- Makes the body of a capsule slip ring turn with a camera turret, while its leads below stand still.
- Datum: the pan axis, on the top of the turning platform.
- Capsule: 12.5 mm in diameter, 22 long. It hangs down into a fixed post with a 13 mm bore, and must not rub there.
- The post's top lies 1.2 mm below the datum, in a 29 mm hole of the platform.
- The platform has two M3 threads, 22 mm from the axis at its front and rear.
- A motor stands 23 mm from the axis on one side. Above the rear thread, a circuit board leaves 8 mm of height.
- Load: the capsule's drag, a few hundredths of a N m, and a tug on its leads.
- Dry; 40 a year.

This is a small bridge over a hole, with hardly any load. A flat piece of 2 mm 5052, laser-cut, is enough; it lies on the platform and passes 1.2 mm above the post that stands still.

The middle is a 22 mm disc with a 12.7 mm hole, in which the capsule is bonded. The glue has about 78 mm² at a 6 mm radius, far more than the drag needs. Two ears, 10 mm wide, run to the screws at front and rear, and so stay clear of the motor at the side. With a low screw head the whole stands under 4 mm high, below the circuit board.

The capsule has only 0.25 mm of room all round in the post. Shifting the holder doesn't cure a lean, and the sheet alone doesn't keep the capsule square: 0.2 mm of play in a hole 2 mm deep lets its lower end, 20 mm down, stand about 2 mm off. So the glue must set with the holder flat on a polyethylene block 20 mm thick, bored through at 12.6 mm, and the capsule in that bore; this leaves a lean of 0.1 mm at most. Glue that creeps down into the bore doesn't hold to polyethylene, as it would to metal. The screw holes are 3.4 mm, so the holder can then be shifted until the capsule turns freely, and is tightened.

The model, in CadQuery:

```python
"""Slip ring holder. Bridges the post; the capsule is bonded into it"""

import cadquery as cq

CLEAR = {2.5: 2.9, 3: 3.4, 4: 4.5, 5: 5.5, 6: 6.6, 8: 9, 10: 11}  # clearance holes
STRAP_T = 2
SLIP_RING_D = 12.5
SLIP_RING_SCREW_Y = 22
SLIP_RING_SCREWS = [(0, SLIP_RING_SCREW_Y), (0, -SLIP_RING_SCREW_Y)]

holder = (
    cq.Workplane("XY")
    .circle(11)
    .extrude(STRAP_T)
    .union(cq.Workplane("XY").slot2D(2 * SLIP_RING_SCREW_Y + 10, 10, 90).extrude(STRAP_T))
    .cut(cq.Workplane("XY").circle(SLIP_RING_D / 2 + 0.1).extrude(STRAP_T))
    .cut(
        cq.Workplane("XY")
        .pushPoints(SLIP_RING_SCREWS)
        .circle(CLEAR[3] / 2)
        .extrude(STRAP_T)
    )
)

result = holder
```
